A model boat's lift-off hatch needs something at its nose that hooks under the fixed deck, so that only its stern has to be latched. Sizes are in mm from the midpoint between the two forward screws, on the bosses' flat ends; y forward, z up.
- Hatch bosses, 4.6 across, for 2.2 mm tapping screws driven from below: (±7.5, 0) and (0, -16).
- The deck's ledge starts at y 7.8. Its underside is at z 3.1 at y 13, rising 4° forward.
- A gasket lifts the hatch's nose with about 16 N for as long as the hatch is shut, often for months.
- The hatch goes on tilted 12° with its stern up, then slides 9 forward.
- It gets wet, and 60,000 are needed a year.

The load is small but never lets go, so creep matters more than strength. A flat ABS strip 2 mm thick and 24 mm wide, less its two screw holes, would see 16 N x 13 mm over 12.7 mm³, or 16 MPa, for months. Two ribs standing 5 mm below it at the forward screws bring that down to about 6 MPa. They taper away toward both ends as the bending does, and run between the screw heads.

The strip is cranked: flat on the bosses, then up a ramp from y 7 to y 13, where it meets the ledge. Beyond that its tip falls by 0.4 mm, and from y 4 on the strip narrows to half the width, so it finds its way under the ledge with the hatch tilted. The push on the tip presses the heel up against the third boss, 16 mm back, and the two forward screws share 16 N x 29 / 16 = 29 N. It is moulded, with the parting along the middle of the crank.

The model, in CadQuery:

```python
"""Hatch tongue."""

import math
import cadquery as cq

WALL = 1.8  # thickness of the deck's ledge
HATCH_AFT = 6
HATCH_L = 278
SEAT_Z = 100
SEAT_TILT = 4
TONGUE_Y, TONGUE_Z, TONGUE_T, TONGUE_W = HATCH_AFT + HATCH_L - 14, 114.5, 2, 24
TONGUE_SCREWS = [(-7.5, 0), (7.5, 0), (0, -16)]
TONGUE_HEEL, TONGUE_RAMP, TONGUE_TIP = -20, (7, 13), 15  # from its forward screws
TONGUE_RIB_X, TONGUE_RIB_T, TONGUE_RIB_H = 3.7, 1.7, 5
SMALL, LARGE = 2.2, 2.9  # tapping screws ST2.2 and ST2.9
CLEAR = {SMALL: 2.5, LARGE: 3.2}
DRAFT = 1
SIDES = (-1, 1)


def slope(degrees):
    return math.tan(math.radians(degrees))


def both_sides(half):
    return [(-x, *rest) for x, *rest in half[::-1] if x] + list(half)


def seat(y):
    return SEAT_Z + (y - HATCH_AFT) * slope(SEAT_TILT)


def tongue_line():
    """Top of the tongue, which reaches under the hatch's seat."""
    lift = seat(TONGUE_Y + TONGUE_RAMP[1]) - WALL - TONGUE_Z
    return [(TONGUE_HEEL, 0), (TONGUE_RAMP[0], 0), (TONGUE_RAMP[1], lift), (TONGUE_TIP, lift - 0.4)]


# two ribs carry the gasket's push from the tip to the screws
ribs = (
    cq.Workplane("XY", origin=(0, 0, TONGUE_T))
    .pushPoints([(s * TONGUE_RIB_X, (TONGUE_HEEL + TONGUE_TIP) / 2) for s in SIDES])
    .rect(TONGUE_RIB_T, TONGUE_TIP - TONGUE_HEEL)
    .extrude(-2 * TONGUE_T - TONGUE_RIB_H, taper=DRAFT)
)
keel = [(TONGUE_HEEL + 0.5, 0.3 - TONGUE_T), (-4, -TONGUE_T - TONGUE_RIB_H), (4, -TONGUE_T - TONGUE_RIB_H), (TONGUE_RAMP[1], -TONGUE_T / 2)]
rib_side = (
    cq.Workplane("YZ")
    .polyline([*keel, (TONGUE_TIP - 1, TONGUE_T / 2), (TONGUE_RAMP[1], TONGUE_T), (TONGUE_RAMP[0], -TONGUE_T / 2), (TONGUE_HEEL + 0.5, -TONGUE_T / 2)])
    .close()
    .extrude(TONGUE_W / 2, both=True)
)
blade = (
    cq.Workplane("YZ")
    .polyline([(y, z - TONGUE_T) for y, z in tongue_line()] + tongue_line()[::-1])
    .close()
    .extrude(TONGUE_W / 2, both=True)
)
plan = (
    cq.Workplane("XY")
    .polyline(both_sides([(TONGUE_W / 4, TONGUE_HEEL), (TONGUE_W / 2, -4), (TONGUE_W / 2, 4), (TONGUE_W / 4, TONGUE_TIP)]))
    .close()
    .extrude(10, both=True)
    .edges("|Z")
    .fillet(2)
)
screws = (
    cq.Workplane("XY")
    .pushPoints(TONGUE_SCREWS)
    .circle(CLEAR[SMALL] / 2)
    .extrude(10, both=True)
)

result = blade.union(ribs.intersect(rib_side)).intersect(plan).cut(screws)
```
